At the back of an indexing table, two stop rings end the strokes of its drive pistons. Design the cover that backs them up and holds a position switch. Datum: the housing's rear face is z = 0, outward positive; x to the table's right, y from the pistons' axes.

- Stop rings: at x ±21.5, y 0, 16.8 mm across, practically flush with the housing face. Each pushes outward with up to 141 N, plus landing knocks at 0.3 m/s.
- Housing threads: M4 at x ±27, y ±10.75, for M4 × 16 cap screws.
- Room on the housing face: x −40 to +40, and 15.7 mm down to the machine bed.
- A 7 mm rod comes through the left ring to z 7.5 at the end of its stroke.
- Switch: 6.5 mm across, range 1 mm, in a G1/8 port entered from the left, axis at z 7. When unused, a plug with a 14 mm head closes the port.
- No air pressure. 400 a year.

With no pressure behind it, this cover needs no gasket. It only has to be stiff and to hold a thread.

It is milled from 15 mm thick 6061 flat bar, down to an 11.5 mm plate with a pad that stands at 13.5 mm, and anodised black. The screw heads are sunk 4 mm, leaving 7.5 mm of metal under them. At 31 mm high it stays 0.2 mm above the bed, and its right end at x 32 still covers the whole stop ring.

The port decides the left end. A G1/8 thread is 9.73 mm across, so around z 7 it reaches z 11.9 and would break through the face. A raised pad, 2 mm high with sloping sides, leaves 1.6 mm over it. The corners are cut back to a tapered nose, whose end face is 14.6 mm tall, just more than the plug's head.

An 8 mm hole, 9.5 mm deep, gives the rod 2 mm beyond its end position. The switch's bore runs into it from the side, so the switch looks straight at the rod.

CAD program (OpenSCAD, mm):

```openscad
// Rear cover.

$fn = 96;

BODY = 80;
HALF = BODY / 2;
RACK_X = 21.5;
TARGET_ROOM = [8, 9.5];
COVER_T = 11.5;
COVER_H = 31;
COVER_END = 32;
COVER_CORNER = 2.7;
NOSE_CUT = 8.2;
COVER_CHAMFER = 0.5;
PAD_T = 2;
PAD_W = 13;
PAD_END = -25;
COVER_SCREWS = [for (i = [-1, 1], j = [-1, 1]) [i * 27, j * 10.75]];
COVER_SINK = [8, 4];
M4_CLEAR = 4.5;
SENSOR_Z = 7;
G18 = 9.73;
SENSOR_PORT = [[G18, 8.5], [8.8, 10.5], [7, HALF - RACK_X]];  // ISO 1179 G1/8, for a 6.5 mm switch
NOSE_EXTRA = 1;  // the nose runs on past its end face, which is then cut flat
eps = 0.01;

// Stepped holes down from z = 0, each step a [diameter, depth].
module holes(places, steps) {
    for (p = places, s = steps)
        translate([p[0], p[1], -s[1]])
            cylinder(d = s[0], h = s[1] + eps);
}

module cover_outline() {
    top = [
        [-HALF - NOSE_EXTRA, COVER_H / 2 - NOSE_CUT - NOSE_EXTRA],
        [NOSE_CUT - HALF, COVER_H / 2],
        [COVER_END - COVER_CORNER, COVER_H / 2],
        [COVER_END, COVER_H / 2 - COVER_CORNER]
    ];
    polygon(concat(
        [for (p = top) [p[0], -p[1]]],
        [for (i = [len(top) - 1 : -1 : 0]) top[i]]
    ));
}

// Plate with a chamfer around its top, except at the nose's end face.
module plate() {
    hull() {
        linear_extrude(COVER_T - COVER_CHAMFER)
            cover_outline();
        linear_extrude(COVER_T)
            offset(delta = -COVER_CHAMFER)
                cover_outline();
    }
}

// Pad with 45 degree flanks, centred on the nose's end face.
module pad() {
    length = 2 * (HALF + PAD_END);
    translate([-HALF, 0, COVER_T])
        linear_extrude(PAD_T, scale = [1 - 2 * PAD_T / length, 1 - 2 * PAD_T / PAD_W])
            square([length, PAD_W], center = true);
}

difference() {
    union() {
        plate();
        pad();
    }

    // flat end face of the nose
    translate([-2 * HALF, -COVER_H, -1])
        cube([HALF, 2 * COVER_H, COVER_T + PAD_T + 2]);

    // cover screws
    translate([0, 0, COVER_T])
        holes(COVER_SCREWS, [COVER_SINK, [M4_CLEAR, COVER_T + eps]]);

    // sensor port
    translate([-HALF, 0, SENSOR_Z])
        rotate([0, -90, 0])
            holes([[0, 0]], SENSOR_PORT);

    // room for the target
    rotate([180, 0, 0])
        holes([[-RACK_X, 0]], [TARGET_ROOM]);
}
```
